- Returns a finger lever in a throttle grip. Each grip has two, one on the trigger and one on the lockout: 120,000 a year.
- Datum: the lever's pivot axis; distances run sideways from the grip's middle plane.
- It sits round a fixed boss 8 mm across that starts at 4.2 mm. The grip's wall is about 14 mm out.
- Two posts, 4 mm across, stand 12 mm from the pivot, 7.8 mm either side of the line through it. One is on the lever and ends at 7 mm. The other is fixed and starts at 4.2 mm.
- The spring pushes the posts apart.
- The lever swings up to 17 degrees, closing the spring.
- Torque: at least 50 N mm at rest, and low enough for one finger.

The boss and two posts suit a torsion spring, coiled from 1 mm spring steel wire. Its mean radius is 5.3 mm, which leaves 0.8 mm round the boss, so it doesn't bind as it winds up.

It has 3.5 turns. The half turn brings both legs out on the same side, parallel and 10.6 mm apart, each against the inside of its post. The legs are 15 mm long and pass the posts' centres by 3 mm. At a pitch of 2.2 mm the first leg lies at 5 mm, within reach of the lever's short post, and the second at 12.7 mm on the fixed one.

The open pitch also keeps the coil there. It ends at 13.2 mm, so the wall stops it after 0.8 mm, with the first leg at 5.8 mm and still on its post. At a pitch of 1.2 mm only friction would hold it: the coil would end at 9.7 mm and could slide 4.3 mm toward the wall, and after 2 mm the first leg would slip off the lever's post and the lever would no longer return.

The rate is 206,000 / (64 x 10.6 x 3.5) = 87 N mm per radian. Wound with its legs 45 degrees wider than they sit, it gives 68 N mm at rest and 94 N mm at full swing. The wire then sees about 960 MPa, roughly half its strength.

CAD program (CadQuery, mm):

```python
"""Lever spring, as it sits at rest. Z runs outward along the pivot axis from the first leg, 5 mm from the grip's middle plane."""

import cadquery as cq

COIL_R = 5.3
COIL_WIRE = 1
COIL_PITCH = 2.2  # open, so that the grip's wall keeps the first leg on its post
COIL_TURNS = 3.5
COIL_LEG = 15
LEG_TIPS = [(COIL_R, -COIL_LEG, 0), (-COIL_R, -COIL_LEG, COIL_PITCH * COIL_TURNS)]


def make_lever_spring():
    coil = cq.Wire.makeHelix(COIL_PITCH, COIL_PITCH * COIL_TURNS, COIL_R).Edges()[0]
    wire = cq.Wire.assembleEdges(
        [
            cq.Edge.makeLine(cq.Vector(*LEG_TIPS[0]), coil.startPoint()),
            coil,
            cq.Edge.makeLine(coil.endPoint(), cq.Vector(*LEG_TIPS[1])),
        ]
    )
    return (
        cq.Workplane("ZX", origin=LEG_TIPS[0])
        .circle(COIL_WIRE / 2)
        .sweep(wire, transition="transformed")
    )


result = make_lever_spring()
```
